Customers tug on servo leads. This part guides a three-wire ribbon out of the plastic body and keeps tugs and grit from getting in.

- Ribbon: three wires of 1.3 mm side by side, 3.9 mm wide.
- Opening: 5.6 mm wide, from 1.55 mm below to 1.55 mm above the ribbon's centre, in a wall about 1.1 mm thick. The lower half of the body has the notch; the upper half closes it from above when the screws are driven.
- Below the ribbon's centre the wall's outside curves inward: by 0.3 mm at the opening's lower edge, and by 0.75 mm at 2.7 mm below the centre.
- Inside the wall there is room 7.6 mm wide and 1.8 mm deep. It begins 0.7 mm below the ribbon's centre and continues upward behind the upper half's wall. Lower down the wall's inside slopes inward, so the opening is cut 2.3 mm deep from the outside, at its full width of 5.6 mm.
- Outside, no more than 6 mm may stand beyond the wall.
- The part is slid along the ribbon before soldering, then set on the edge of the upper half's wall. The lower half goes on last, with its notch over the part.
- The lead may be bent sharply where it leaves.
- Yearly need: 100,000.

It has to seal, squeeze and flex, so it is a soft TPE moulding.

The neck is 5.6 mm wide and 1.15 long, to suit the wall. It is 3.5 mm high in a 3.1 mm opening, so closing the body presses it 0.4 mm onto the ribbon. How much pull that holds has to be tested.

A flange on each side traps the neck. The outer one, 6.8 x 5.4 x 1.2 mm, reaches past the notch's edges all round. Its back is flat and the wall curves away below, so it stands 0.3 mm off the notch's lower edge, and 0.75 mm off the wall at its own. There only the squeezed neck keeps grit out. The inner one is 7.2 mm wide and 0.9 thick and is set upward, so it catches behind the upper half's wall as well as the notch.

Outside, a nose 3.5 mm long tapers from 6 x 3.4 to 4.9 x 2.3 mm. It grows softer toward its end, which spreads a sharp bend. Flange and nose stand out 4.7 mm. The passage is a 3.9 x 1.3 mm slot, the ribbon's own size.

The model, in FreeCAD:

```python
"""Grommet. Its z is the way that the lead leaves; the outer flange bears on the case at z = 0, and y is up."""

import FreeCAD as App
import Part
from FreeCAD import Vector

Z_LOW_SEAM = 5.6
EDGE = 0.2
LEAD_IN = 0.3
BOARD_T = 0.8
Z_BOARD = 2.6
Z_BOARD_TOP = Z_BOARD + BOARD_T
WIRE_D = 1.3
Z_LEAD = Z_BOARD_TOP + WIRE_D / 2
NECK_W, NECK_H, NECK_L = 5.6, 2 * (Z_LOW_SEAM - Z_LEAD), 1.15  # the notch in the cover
NECK_SQUEEZE = 0.4  # the closed case squeezes the grommet onto the lead
FLANGE_W, FLANGE_H, FLANGE_T = 6.8, 5.4, 1.2
KEEPER_W, KEEPER_H, KEEPER_T, KEEPER_RISE = 7.2, 3.2, 0.9, 1  # flange inside the case
NOSE_L, NOSE_ROOT, NOSE_TIP = 3.5, (6, 3.4), (4.9, 2.3)


def outline(z, length, width, radius, y=0):
    dx, dy = length / 2 - radius, width / 2 - radius
    corners = [(dx, dy), (-dx, dy), (-dx, -dy), (dx, -dy)]
    arcs = [
        Part.makeCircle(radius, Vector(cx, y + cy, z), Vector(0, 0, 1), 90 * i, 90 * (i + 1))
        for i, (cx, cy) in enumerate(corners)
    ]
    edges = []
    for i, arc in enumerate(arcs):
        following = arcs[(i + 1) % 4]
        edges += [arc, Part.makeLine(arc.Vertexes[-1].Point, following.Vertexes[0].Point)]
    return Part.Wire(edges)


def extrude(wire, amount):
    return Part.Face(wire).extrude(Vector(0, 0, amount))


flange = extrude(outline(0, FLANGE_W, FLANGE_H, 0.5), FLANGE_T)
flange = flange.makeFillet(LEAD_IN, [e for e in flange.Edges if e.CenterOfMass.z > FLANGE_T - 0.01])
nose = Part.makeLoft([outline(FLANGE_T, *NOSE_ROOT, 0.6), outline(FLANGE_T + NOSE_L, *NOSE_TIP, 0.6)], True)
neck = extrude(outline(0, NECK_W, NECK_H + NECK_SQUEEZE, EDGE), -NECK_L)
keeper = extrude(outline(-NECK_L, KEEPER_W, KEEPER_H, LEAD_IN, KEEPER_RISE / 2 + 0.5), -KEEPER_T)
keeper = keeper.fuse(extrude(outline(-NECK_L, NECK_W, NECK_H, EDGE), -KEEPER_T)).removeSplitter()
grommet = flange.multiFuse([nose, neck, keeper]).removeSplitter()

r = WIRE_D / 2
z = -(FLANGE_T + NOSE_L)
slot = Part.Wire([
    Part.makeLine(Vector(-WIRE_D, -r, z), Vector(WIRE_D, -r, z)),
    Part.Arc(Vector(WIRE_D, -r, z), Vector(WIRE_D + r, 0, z), Vector(WIRE_D, r, z)).toShape(),
    Part.makeLine(Vector(WIRE_D, r, z), Vector(-WIRE_D, r, z)),
    Part.Arc(Vector(-WIRE_D, r, z), Vector(-WIRE_D - r, 0, z), Vector(-WIRE_D, -r, z)).toShape(),
])
grommet = grommet.cut(extrude(slot, 2 * (FLANGE_T + NOSE_L)))

result = grommet
Part.show(result)
```
